Idler wanted for the wheel drive of a water-driven pool cleaner.

It takes power from a 20-tooth pinion 27.5 mm away on one side and passes it to a 22-tooth gear 28.75 away on the other. Both are module 1.25, 20°, without profile shift. Measured from the machine's middle, the pinion's teeth lie from 36 to 44 and the gear's from 36.9 to 44.9. Beside the pinion, from 31 to 36, turns a larger wheel of 18.7 mm radius on the same axis.

The idler runs on a fixed steel pin of 6.35 mm, between a pad at 30.55 and a rib at 64.8, and must keep its own place between them. It turns at about 183 rpm; at stall each mesh carries 118 N. Flooded with pool water, no grease. 20,000 a year.

Both centre distances give the same answer: 24 teeth. The tips then reach 16.25 mm, too far to pass the larger wheel, so the teeth start at 36.9, clear of it by 0.9 mm. They are 8 mm wide and share 7.1 mm with the pinion. Stalled, one tooth sees 118 / (7.1 × 1.25 × 0.34) = 39 MPa, which acetal bears for short times. It also runs on steel in water without grease.

A long hub, from 31 to 64.4, keeps the gear in line between pad and rib without spacers. Only the bore under the teeth is plain, at 6.55 mm; beyond it the bore has draft, so the core pins draw out while the loaded part stays true.

Recesses 2.7 mm deep on both sides leave a 2.6 mm web, close to the rim's thickness, so the gear shrinks evenly.

The part in CadQuery (millimetres):

```python
"""Small drive gear; z runs outward from the inner face of its teeth, which lies 36.9 from the machine's middle."""

import math
import cadquery as cq

DRAFT_ANGLE = 0.6
DRAFT = math.tan(math.radians(DRAFT_ANGLE))
PRESSURE_ANGLE = 20
COARSE = 1.25
THIN = 0.07
DEDENDUM, ROOT_ROUND = 1.33, 0.6  # in modules: depth of a spur gear's roots, and height of their full radius
IDLER = 24
TOOTH_W = 8
GEAR_BORE = 6.55
HUB_D = 11
STACK_Y = 31  # where the hub begins, from the machine's middle
MESH_Y = 36.9
RIB_Y = 64.8
HUB_END = RIB_Y - 0.4


def polar(r, angle):
    return r * math.cos(math.radians(angle)), r * math.sin(math.radians(angle))


def turned(*points):
    """A half section (r, z), revolved about the z axis."""
    return cq.Workplane("XZ").polyline(points).close().revolve(360, (0, 0, 0), (0, 1, 0))


def flank(module, teeth, r):
    """Half the angle that an involute tooth spans at radius r."""
    alpha, pitch = math.radians(PRESSURE_ANGLE), module * teeth / 2
    beta = math.acos(min(pitch * math.cos(alpha) / r, 1))
    return math.degrees(math.pi / 2 / teeth - THIN / pitch + math.tan(alpha) - alpha - math.tan(beta) + beta)


def gear(module, teeth, width):
    """A spur gear, with full-radius roots and a gap on +x."""
    pitch = module * teeth / 2
    root, tip = pitch - DEDENDUM * module, pitch + module
    foot = max(pitch * math.cos(math.radians(PRESSURE_ANGLE)), root + ROOT_ROUND * module)
    middle, step = (foot + tip) / 2, 360 / teeth

    def at(r, side, k):
        return polar(r, (k + 0.5) * step + side * flank(module, teeth, r))

    profile = cq.Workplane("XY").moveTo(*at(foot, -1, 0))
    for k in range(teeth):
        profile = (
            profile.threePointArc(at(middle, -1, k), at(tip, -1, k))
            .lineTo(*at(tip, 1, k))
            .threePointArc(at(middle, 1, k), at(foot, 1, k))
            .threePointArc(at(root, 0, k + 0.5), at(foot, -1, (k + 1) % teeth))
        )
    return profile.close().extrude(width)


def recess(r0, r1, z0, z1):
    """A ring groove that opens at z0."""
    lean = abs(z1 - z0) * 0.03
    return turned((r0, z0), (r1, z0), (r1 - lean, z1), (r0 + lean, z1))


def hub(d, z0, z1, middle):
    """A round hub, d across at its middle, that draws in towards both ends."""
    return turned((0, z0), (d / 2 - DRAFT * (middle - z0), z0), (d / 2, middle),
                  (d / 2 - DRAFT * (z1 - middle), z1), (0, z1))


def long_bore(d, z0, z1, land):
    """A long hole: a plain land between these two heights, and draft beyond it."""
    a, b = land
    return turned((0, z0), (d / 2 + DRAFT * (a - z0) + 0.3, z0), (d / 2 + DRAFT * (a - z0 - 0.3), z0 + 0.3), (d / 2, a), (d / 2, b),
                  (d / 2 + DRAFT * (z1 - b - 0.3), z1 - 0.3), (d / 2 + DRAFT * (z1 - b) + 0.3, z1), (0, z1))


wheel = gear(COARSE, IDLER, TOOTH_W)
for z0, z1 in ((0, 2.7), (TOOTH_W, TOOTH_W - 2.7)):
    wheel = wheel.cut(recess(0.5, 11, z0, z1))
wheel = wheel.union(hub(HUB_D + 0.3, STACK_Y - MESH_Y, HUB_END - MESH_Y, TOOTH_W / 2))
wheel = wheel.cut(long_bore(GEAR_BORE, STACK_Y - MESH_Y, HUB_END - MESH_Y, (0, TOOTH_W)))

result = wheel
```
